Welding wire leaves a spool and enters a flexible conduit, whose coupling must be held in mid-air above the spool guard's opening. The holder stands out level from the side of a clamp block, whose face is 35 mm high; one M8 screw comes through the block and reaches 14 mm past that face. The coupling's axis is upright, 176 mm from the face. It has an M16 thread 22 mm long under a 19 mm hexagon, and a nozzle that must hang free below. The conduit tugs with about 50 N as the robot moves, and a welding cable is tied alongside. Spatter and dust are usual. Plan for 400 a year.

A single screw in the end and a cross hole near the tip suit a plain round bar. I turn it from 6061 aluminium, 26 mm in diameter and 230 mm long, and powder coat it.

The tug gives 50 × 176 = 8,800 N mm at the block. On the bar's 1,726 mm³ that is 5 MPa. With some 16 kN in the M8, the end face opens only above about 16,000 × 26 / 8 = 52,000 N mm, six times the tug's moment. So the coupling sets the diameter: 22 mm of thread under a flat 4 mm deep. The M8 thread is 18 mm deep, for a screw that enters 14 mm.

At 176 mm a flat is sunk 4 mm into the top, as a seat for the coupling's hexagon. From there to the underside is 22 mm, just the length of its thread, so the nozzle hangs clear below. The flat is milled straight across the bar and is 50 mm long, centred on the hole, since the head of a 19 mm spanner is some 40 mm wide. A round pocket 23 mm wide would leave only 2 mm beside the hexagon, and a spanner could not get down to it. The M16 hole leaves 5 mm of metal on each side. The last 18 mm swell to a 32 mm head with a rounded end.

The part in build123d (millimetres):

```python
"""Guide arm. Its z runs level out of the clamp block, whose face is z = 0, and +y is up."""

from collections import namedtuple
from build123d import *

UP = (Align.CENTER, Align.CENTER, Align.MIN)
DOWN = (Align.CENTER, Align.CENTER, Align.MAX)
Holes = namedtuple("Holes", "kind face spots d depth lead fit", defaults=[0, "H7"])


def facing(way, level, at=(0, 0)):
    """The plane at that level that looks along way ("+X" ... "-Z"). at: its origin in the two other coordinates."""
    k = "XYZ".index(way[1])
    origin = (*at[:k], level, *at[k:])
    normal = [(-1 if way[0] == "-" else 1) * (axis == way[1]) for axis in "XYZ"]
    return Plane(origin=origin, x_dir=(0, 1, 0) if way[1] == "X" else (1, 0, 0), z_dir=normal)


MIDDLE = [(0, 0)]


def cut_holes(table):
    for row in table:
        with Locations(*[row.face.location * Pos(*spot) for spot in row.spots]):
            Cylinder(row.d / 2, row.depth, align=DOWN, mode=Mode.SUBTRACT)
            if row.lead:
                Cone(row.d / 2, row.d / 2 + row.lead, row.lead, align=DOWN, mode=Mode.SUBTRACT)


def outline(points, plane=Plane.XY):
    """A sketch through points; a third number rounds that corner."""
    if sum(a[0] * b[1] - a[1] * b[0] for a, b in zip(points, points[1:] + points[:1])) < 0:
        points = points[::-1]
    with BuildSketch(plane) as sketch:
        with BuildLine():
            Polyline(*[p[:2] for p in points], close=True)
        make_face()
        for p in points:
            if len(p) > 2:
                fillet(sketch.vertices().sort_by_distance((*p[:2], 0))[0], p[2])
    return sketch.sketch


def spin(profile, plane=Plane.XY, mode=Mode.ADD):
    """Revolves a profile of (radius, height) about the plane's normal."""
    revolve(outline(profile, Plane(plane.origin, plane.x_dir, -plane.y_dir)), axis=Axis(plane.origin, plane.z_dir), mode=mode)


GUIDE_D = 26
GUIDE_L = 230
GUIDE_EYE = 176
GUIDE_PROFILE = [(0, 0), (GUIDE_D / 2 - 0.5, 0), (GUIDE_D / 2, 0.5), (GUIDE_D / 2, GUIDE_L - 20), (16, GUIDE_L - 18), (16, GUIDE_L, 4), (0, GUIDE_L)]
GUIDE_FLAT = facing("+Y", 9, (0, GUIDE_EYE))
GUIDE_FLAT_L = 50  # along the bar, for the head of a 19 mm spanner
GUIDE_HOLES = [Holes("tap", facing("-Z", 0), MIDDLE, 8, 18), Holes("tap", GUIDE_FLAT, MIDDLE, 16, 22)]
profile = GUIDE_PROFILE
table = GUIDE_HOLES

with BuildPart() as piece:
    spin(profile)
    with Locations(GUIDE_FLAT.location):  # the flat, milled straight across the bar
        Box(GUIDE_D, GUIDE_FLAT_L, GUIDE_D / 2, align=UP, mode=Mode.SUBTRACT)
    cut_holes(table)

result = piece.part
```
